This plate carries 400 kg and its own drive along a beam. Datum: underside, middle of front edge; y runs rearward.

- Six guide blocks, 60 wide, 97 long: x = ±90, y = 55, 215, 375; four M8 each on a 40 square. The left three set the line.
- A pinion, 86 across, comes down at (14.3, 375) and shifts 6.5 left, into mesh with its rack at x = 7.8.
- Its plate slides on top: M8 at x = -63.2, 78.8, y = 333, 417; 6 mm pins at y = 375.
- Adjuster: M5 at x = 110, y = 342, 416.
- Strikers below, 10 kN: M10 at (21, 15), (21, 45), (6, 445), (36, 445); 8 mm dowels midway.
- Tooling: M8 at x = 0, ±110, y = 15, 140, 215, 290, and (-110, 415).
- Brackets: M5 at x = ±122, y = 25, 230, 435.
- Bellows: three M5 in each end, 95 apart.

Indoors; 200 a year.

A 256 × 460 plate covers the blocks and leaves room behind the pinion for the rear striker. At 20 mm thick it bends about 0.01 mm between the block rows under 3.9 kN, and keeps 9 mm of steel under the deepest screw heads. The heads of the block and striker screws are sunk, so tooling and the drive's plate can lie over them.

The pinion's window is 98 mm, centred at x = 11 rather than on the pinion. That leaves about 3 mm at the closest point, shifted or not.

Three lands, 3 mm high, bear on the left blocks' inner sides at x = -60. The right blocks have none, so they aren't forced.

The rear middle bellows thread is only 4.5 deep, as a striker screw's counterbore lies behind it. An S235 laser blank is milled underneath, where the lands are, and ground on top.

The model, in build123d:

```python
"""Carriage plate. Origin: underside, middle of the front edge."""

from math import pi
from build123d import *

THREAD_PITCH = {3: 0.5, 5: 0.8, 6: 1, 8: 1.25, 10: 1.5}
CLEARANCE_D = {3: 3.4, 5: 5.5, 6: 6.6, 8: 9, 10: 11}
COUNTERBORE_D = {5: 10, 6: 11, 8: 14, 10: 18}
COUNTERBORE_DEPTH = {5: 6, 6: 7, 8: 9, 10: 11}
EDGE_BREAK = 0.5
PIN_TIGHT = 0.02  # holes that hold an m6 dowel are reamed so much under size
BELLOWS_M, BELLOWS_PITCH = 5, 95
BELLOWS_THREAD, BELLOWS_DRILL = 6, 8
BELLOWS_SHORT_THREAD, BELLOWS_SHORT_DRILL = 4.5, 5.8  # the middle hole in the carriage's rear end stops short of a striker screw's counterbore
RAIL_X = 90
BLOCK_W = 60
BLOCK_M = 8
BLOCK_HOLES = 40
BLOCK_PITCH = 160
MODULE = 3
TOOTH_PITCH = 10
RACK_W = 29
RACK_BACK_X = -58
RACK_LINE = RACK_W - MODULE
PINION_TEETH = 25
PINION_R = PINION_TEETH * TOOTH_PITCH / (2 * pi)
CARRIAGE_W = 256
CARRIAGE_L = 460
CARRIAGE_T = 20
LOAD_M, LOAD_X, LOAD_ROWS, LOAD_REAR_ROW = 8, 110, (15, 140, 215, 290), 415
BRACKET_M, BRACKET_X, BRACKET_PITCH = 5, 122, 205
DRIVE_X, DRIVE_Y = RACK_BACK_X + RACK_LINE + PINION_R, 375
WINDOW_D, WINDOW_X = 98, 11  # the pinion goes down through it beside the rack
LAND_W, LAND_L, LAND_H = 12, 50, 3  # datum shoulders underneath for the master rail's blocks; the other three find their own place
BLOCK_DATUM_X = BLOCK_W / 2 - RAIL_X
PLATE_M = 8
PLATE_SLOT_SPAN = 142
PLATE_SLOT_PITCH = 84
GUIDE_PIN_D = 6
BAR_X = 110
BAR_Y = 379
BAR_M = 5
BAR_SCREW_PITCH = 74
STOP_W = 30
STOP_L = 60
STOP_X = 21
STOP_M, STOP_PITCH = 10, 30
SHEAR_PIN_D, SHEAR_PIN_L, SHEAR_PIN_ROOM = 8, 20, 0.5  # a dowel between the screws of each stop and striker takes the blow
SHEAR_PIN_SUNK = SHEAR_PIN_L / 2
HANGING = (Align.CENTER, Align.CENTER, Align.MAX)


def row(middle, pitch, count):
    return [middle + pitch * (k - (count - 1) / 2) for k in range(count)]


def grid(xs, ys):
    return [(x, y) for x in xs for y in ys]


RAIL_XS = (-RAIL_X, RAIL_X)
BELLOWS_XS = row(0, BELLOWS_PITCH, 3)
BLOCK_YS = row(LOAD_ROWS[2], BLOCK_PITCH, 3)
BLOCKS = grid(RAIL_XS, BLOCK_YS)
LANDS = grid([BLOCK_DATUM_X + LAND_W / 2], BLOCK_YS)
BLOCK_TAPS = grid(row(0, BLOCK_HOLES, 2), row(0, BLOCK_HOLES, 2))
BLOCK_SCREWS = sorted((x + dx, y + dy) for x, y in BLOCKS for dx, dy in BLOCK_TAPS)
LOAD_HOLES = grid(row(0, LOAD_X, 3), LOAD_ROWS) + [(-LOAD_X, LOAD_REAR_ROW)]
BRACKET_HOLES = grid((-BRACKET_X, BRACKET_X), row(CARRIAGE_L / 2, BRACKET_PITCH, 3))
BELLOWS_HOLES = [(x, y, *((BELLOWS_SHORT_THREAD, BELLOWS_SHORT_DRILL) if (x, y) == (0, CARRIAGE_L) else (BELLOWS_THREAD, BELLOWS_DRILL))) for x, y in grid(BELLOWS_XS, (0, CARRIAGE_L))]
STRIKER_YS = (STOP_L / 2, CARRIAGE_L - STOP_W / 2)
STRIKERS = grid([STOP_X], STRIKER_YS)
STRIKER_SCREWS = grid([STOP_X], row(STRIKER_YS[0], STOP_PITCH, 2)) + grid(row(STOP_X, STOP_PITCH, 2), [STRIKER_YS[1]])
PLATE_SLOTS = grid(row(0, PLATE_SLOT_SPAN, 2), row(0, PLATE_SLOT_PITCH, 2))
GUIDE_SLOTS = grid(row(0, PLATE_SLOT_SPAN, 2), [0])
PLATE_SCREWS = [(DRIVE_X + x, DRIVE_Y + y) for x, y in PLATE_SLOTS]
GUIDE_PINS = [(DRIVE_X + x, DRIVE_Y + y) for x, y in GUIDE_SLOTS]
BAR_HOLES = grid([0], row(0, BAR_SCREW_PITCH, 2))
BAR_SCREWS = [(BAR_X + x, BAR_Y + y) for x, y in BAR_HOLES]


def at_height(points, z):
    return [(x, y, z) for x, y in points]


with BuildPart() as plate:
    Box(CARRIAGE_W, CARRIAGE_L, CARRIAGE_T, align=(Align.CENTER, Align.MIN, Align.MIN))
    with Locations((WINDOW_X, DRIVE_Y)):
        Hole(WINDOW_D / 2)
    chamfer(plate.edges().group_by(Axis.Z)[-1], EDGE_BREAK)
    with Locations(LANDS):
        Box(LAND_W, LAND_L, LAND_H, align=HANGING)
    with Locations(STRIKERS):
        Hole(SHEAR_PIN_D / 2, SHEAR_PIN_L - SHEAR_PIN_SUNK + SHEAR_PIN_ROOM)
    for points, m in ((BLOCK_SCREWS, BLOCK_M), (STRIKER_SCREWS, STOP_M)):
        with Locations(at_height(points, CARRIAGE_T)):
            CounterBoreHole(CLEARANCE_D[m] / 2, COUNTERBORE_D[m] / 2, COUNTERBORE_DEPTH[m])
    for points, d in ((LOAD_HOLES, LOAD_M), (BRACKET_HOLES, BRACKET_M), (PLATE_SCREWS, PLATE_M), (BAR_SCREWS, BAR_M), (GUIDE_PINS, GUIDE_PIN_D - PIN_TIGHT)):
        with Locations(points):
            Hole(d / 2)
    for x, y, thread_depth, drill_depth in BELLOWS_HOLES:
        with Locations(Location((x, y, CARRIAGE_T / 2), (90, 0, 0))):
            Hole(BELLOWS_M / 2, thread_depth)
            Hole((BELLOWS_M - THREAD_PITCH[BELLOWS_M]) / 2, drill_depth)

result = plate.part
```
